On a pole hinge, a hand knob pulls on an M8 stud to lock the joint. This part lies between the knob and the hinge's tongue. It passes the pull on and covers the tongue's open, ribbed back.

Take the tongue's back as z = 0. Its end there is round, about 41.6 mm across, with a 14.7 mm hub round the stud's hole in the middle. On the other side come a washer, 16 mm across and 1.6 thick, and the knob. The knob's stud is 45 mm long. Its nut begins 27 mm behind the tongue's back, and I want at least 7 mm of thread in it. The pull reaches 2.5 kN. The joint is outdoors, wet and often knocked. One per product, so 4,000 a year.

The stud decides the height: 45 − 27 − 7 − 1.6 leaves 9.4 mm, so the cap is 9 mm high. Its rim is 41.6 mm across and matches the tongue's end.

The pull runs through a central hub that stands on the tongue's own hub. At its foot it measures 14.4 mm outside and 8.5 mm inside, or 106 mm², so 2.5 kN gives 24 MPa. PA6-GF30 stands that even when damp, where unfilled plastic would creep more under the knob. The washer spreads the load on top.

The rest is a shell with walls of about 3 mm, open towards the tongue, with six 2 mm ribs from hub to rim against knocks. The hollow keeps the section even, so it cools without sinks, and it draws from a plain two-part mould. The outer edge is rounded by 2.5 mm for the hand.

CAD program (CadQuery, mm):

```python
"""Hinge cap."""

import math
import cadquery as cq

BARREL_R, HINGE_WALL, HINGE_RIB = 21, 3, 2
CAP_T = 9
STUD_HOLE_D, HINGE_HUB_D = 8.3, 15


def slope(angle):
    return math.tan(math.radians(angle))


def peg(d, start, end, draft):
    """A drafted round, d across at height start, that narrows toward height end."""
    return (
        cq.Workplane("XZ")
        .polyline([(0, start), (d / 2, start), (d / 2 - abs(end - start) * slope(draft), end), (0, end)])
        .close()
        .revolve(360, (0, 0, 0), (0, 1, 0))
    )


floor = CAP_T - HINGE_WALL
cap = (
    peg(2 * BARREL_R - 0.4, 0, CAP_T, 2)
    .faces(">Z").edges().fillet(2.5)
    .cut(peg(2 * (BARREL_R - HINGE_WALL), 0, floor, 2))
    .union(peg(HINGE_HUB_D - 0.4, floor, 0, 1))
)

# each rib runs right across the cap, rooted in the floor
for angle in range(0, 180, 60):
    rib = (
        cq.Workplane(cq.Plane((0, 0, floor), (1, 0, 0), (0, 0, -1)))
        .rect(2 * (BARREL_R - 2), HINGE_RIB)
        .extrude(floor, taper=1)
        .rotate((0, 0, 0), (0, 0, 1), angle)
    )
    cap = cap.union(rib)

result = cap.cut(peg(STUD_HOLE_D + 0.2, 0, CAP_T, 0.6))
```
